A stack of rings and thin stator halves fills our turbo pump's case. You have the last ring, which closes the stack and passes the clamping force into it. We make 2,000 pumps a year.

Zero is the top of the uppermost stator halves. They are 0.6 mm thick and 132.7 across, and this ring must keep them centred. The ring under them has a pilot 132.9 across, from -1.8 to -0.6, above a shoulder 135.9 across; centre on that pilot. The case has a 136 mm bore and a shoulder at 13.0, which narrows to 128. Between that shoulder and your ring goes a 130 x 2.5 mm O-ring, squeezed to 1.9. It takes up the height errors of sixteen layers, presses with about 1.5 kN by estimate, and stops gas from slipping behind the stack. Inside, rotor blades 125 across spin from 4 to 13; keep 1 mm away.

This ring has to centre, bear and seal on three different faces, all of them round, so it is turned from 6061-T6 tube with its end faces parallel.

- **Skirt:** a wall of 133 mm bore reaches 1.6 mm down, round the stator halves and onto the pilot below, with 0.05 mm to spare all round. It ends 0.2 mm above the lower ring's shoulder, so the force goes through the halves and clamps them.
- **Gland:** the top outer edge is stepped down to leave 1.9 mm under the case's shoulder and 3.2 mm across. The cord's 4.9 mm² fills about 81% of that, which leaves the rubber room to spread.
- **Lip:** 1.3 mm of wall stands inside the O-ring and keeps it away from the blades. It stops 0.4 mm short of the case. If it touched, the stack would be clamped solid and the rubber could take up no more height error.
- **Bore:** 127 mm, 1 mm from the blade tips.

The part in OpenSCAD (millimetres):

```openscad
// Top spacer.

$fn = 360;

BORE_R = 68;  // centres the stator stack
STATOR_Z = 166.4;  // underside of the topmost stator
STATOR_T = 0.6;
RING_R = BORE_R - 0.05;
RING_BORE_R = 63.5;
SKIRT_R = 66.5;  // each spacer's skirt closes round two halves, and nests on the pilot beneath them
PILOT_H = 1.2;
STACK_Z = 180;  // an O-ring clamps the stack and shuts the gap behind it
GLAND_R = 64.8;
GLAND_H = 1.9;
LIP_GAP = 0.4;
TOP_SPACER = STACK_Z - LIP_GAP - STATOR_Z - STATOR_T;

// A spacer stands at z = 0 on halves of the given thickness; pilot is its [radius, height].
module spacer(height, halves, pilot) {
    skirt = 0.2 - halves - PILOT_H;
    step = height - pilot[1];

    rotate_extrude()
        polygon([
            // outside, from the skirt up
            [RING_R, skirt],
            [RING_R, step],
            [pilot[0], step],
            [pilot[0], height],
            // inside, from the top down
            [RING_BORE_R, height],
            [RING_BORE_R, 0],
            [SKIRT_R, 0],
            [SKIRT_R, skirt + 0.3],
            [SKIRT_R + 0.3, skirt]
        ]);
}

spacer(TOP_SPACER, STATOR_T, [GLAND_R, GLAND_H - LIP_GAP]);
```
